- Carries one driven wheel of an indoor robot, and lets it rise and fall. 2,000 a year; left and right are to be the same piece.
- Datum: the pivot axis; sizes run backward and upward from it.
- Pivot: two flanged bushes, 10 mm outside, flanges 1 mm thick, between bracket ears 22.7 mm apart. The bracket's floor is 10.7 mm below the axis.
- Wheel axle: 84 back, 32 up; 14 mm round with level flats 12 mm apart. A cap presses on the upper flat, with M6 screws 14 mm before and behind the axle.
- Cross bar to the other arm: 25.4 x 9.5 mm, centred above the pivot, underside 21 up, two M5 screws 13 mm apart.
- Spring: 20 mm across, 134 back, standing 14 up. An upright 9 mm guide rod passes through its middle.
- Travel: 4.5° down, 7° up, ending on rubber buffers round the rod, 15 mm across. At rest the lower one's top is 6 mm below the pivot axis, the upper one's underside 31.5 mm above it.
- Load: up to 106 N at the tyre, 38.5 mm outboard of the arm's middle; 5 N m motor torque.

The arm holds four neighbours in exact relation, so I mill it from 20 mm 6061 flat bar. A casting would still need the bore, the seats and the threads machined.

Stress hardly matters. The offset tyre load twists the arm with 106 N x 38.5 mm = 4.1 N m, about 2 MPa in the 20 x 21 mm section behind the cross bar. Seats and threads set the shape.

The axle drops into a 14.1 mm wide slot and rests on its lower flat, which stops it turning. The arm's top ends 0.2 mm below the upper flat, so the cap clamps the axle and not the arm. M6 threads go 14 mm deep.

The cross bar lies in a 3 mm rebate whose back wall squares it up. The tail is 9 mm thick. Its hole for the rod is a slot, 13.5 x 10.5 mm, because the tail swings in an arc past a fixed rod. Seats, slot and threads are all cut from above, in one setting.

The model, in build123d:

```python
"""Swing arm. y runs backward from the robot's middle and z up from the floor, so the pivot axis lies at y = -64, z = 38. The cross beam lies in a rebate above the pivot."""

import math
from build123d import *

WHEEL_D = 140
AXLE_Y = 20
AXLE_Z = WHEEL_D / 2
SWING_W = 20
PIVOT_Y = -64
PIVOT_Z = 38
SPRING_Y = 70
TAIL_Z = 43
TAIL_T = 9
CROSS_BEAM, CROSS_Z, CROSS_SCREWS, CROSS_THREAD = (25.4, 9.525), 59, 13, 12  # it ties the swing arms together, so both tyres brace the robot against a push from the side
AXLE_D = 14
AXLE_FLATS = 12
CLAMP_SCREWS = 28
CLAMP_GAP = 0.2
BUSH_D = 10
PIVOT_BOSS = 9


def block(x0, x1, y0, y1, z0, z1):
    return Solid.make_box(x1 - x0, y1 - y0, z1 - z0, Plane((x0, y0, z0)))


def rod(a, b, d, d_end=None):
    """A round bar from a to b, tapered if d_end is given."""
    plane, length = Plane(a, z_dir=Vector(b) - Vector(a)), math.dist(a, b)
    return Solid.make_cylinder(d / 2, length, plane) if d_end is None else Solid.make_cone(d / 2, d_end / 2, length, plane)


def holes(plane, spots, d, depth=10):
    """Round holes square to a plane, to depth on both sides of it. Tapped holes have the thread's major diameter."""
    add([rod(*(tuple(plane.from_local_coords((u, v, w))) for w in (-depth, depth)), d) for u, v in spots], mode=Mode.SUBTRACT)


def place(origin, z_dir, x_dir=None):
    return Plane(origin, x_dir=x_dir, z_dir=z_dir).location


def spun(profile):
    with BuildPart() as part:
        with BuildSketch(Plane.XZ):
            Polygon(*profile, align=None)
        revolve(axis=Axis.Z)
    return part.part


def tapped(origin, way, d, depth):
    """A blind tapped hole: the thread, and the drill's hole and point beyond it."""
    pitch = PITCH[d]
    core, end = d - pitch, depth + 3 * pitch
    add(place(origin, way) * spun([(0, 0), (d / 2, 0), (d / 2, depth), (core / 2, depth), (core / 2, end), (0, end + core / 2 * math.tan(math.radians(20)))]), mode=Mode.SUBTRACT)


PITCH = {2.5: 0.45, 3: 0.5, 4: 0.7, 5: 0.8, 6: 1, 12: 1, 25: 1.5}
SPRING_Z = TAIL_Z + TAIL_T
CLAMP_TOP, CLAMP_THREAD = AXLE_Z + AXLE_FLATS / 2 - CLAMP_GAP, 14
TAIL_SLOT_AT, TAIL_WAY = SPRING_Y + 1, (13.5, 10.5)  # the guide's way through the tail
CROSS_FRONT, CROSS_BACK, CROSS_LEDGE = PIVOT_Y - CROSS_BEAM[0] / 2, PIVOT_Y + CROSS_BEAM[0] / 2, 3


def swing_arm_side():
    foot, ledge = PIVOT_Z - PIVOT_BOSS, CROSS_Z + CROSS_LEDGE
    with BuildSketch() as side:
        Polygon((CROSS_FRONT, PIVOT_Z), (PIVOT_Y - 4, foot), (PIVOT_Y + 4, foot), (PIVOT_Y + 26, TAIL_Z), (SPRING_Y + 12, TAIL_Z), (SPRING_Y + 12, SPRING_Z), (AXLE_Y + 32, SPRING_Z),
                (AXLE_Y + 25, CLAMP_TOP), (AXLE_Y - 25, CLAMP_TOP), (CROSS_BACK + 8, ledge), (CROSS_FRONT, ledge), align=None)
        ends = side.vertices().group_by(Axis.X)
        fillet(side.vertices().filter_by_position(Axis.X, CROSS_FRONT + 1, SPRING_Y), 6)
        fillet([ends[0].sort_by(Axis.Y)[0], *ends[-1]], 2)
    return side.sketch


with BuildPart() as arm_bar:
    extrude(Plane.YZ * swing_arm_side(), SWING_W / 2, both=True)
    add(block(-SWING_W, SWING_W, AXLE_Y - AXLE_D / 2 - 0.05, AXLE_Y + AXLE_D / 2 + 0.05, AXLE_Z - AXLE_FLATS / 2, 100), mode=Mode.SUBTRACT)
    add(block(-SWING_W, SWING_W, CROSS_FRONT - 1, CROSS_BACK + 0.1, CROSS_Z, 100), mode=Mode.SUBTRACT)
    holes(Plane.YZ, [(PIVOT_Y, PIVOT_Z)], BUSH_D, SWING_W)
    with BuildSketch(Plane((0, TAIL_SLOT_AT, TAIL_Z))):
        SlotOverall(*TAIL_WAY, rotation=90)
    extrude(amount=TAIL_T, mode=Mode.SUBTRACT)
    for s in (1, -1):
        tapped((0, AXLE_Y + s * CLAMP_SCREWS / 2, CLAMP_TOP), (0, 0, -1), 6, CLAMP_THREAD)
        tapped((0, PIVOT_Y + s * CROSS_SCREWS / 2, CROSS_Z), (0, 0, -1), 5, CROSS_THREAD)

result = arm_bar.part
```
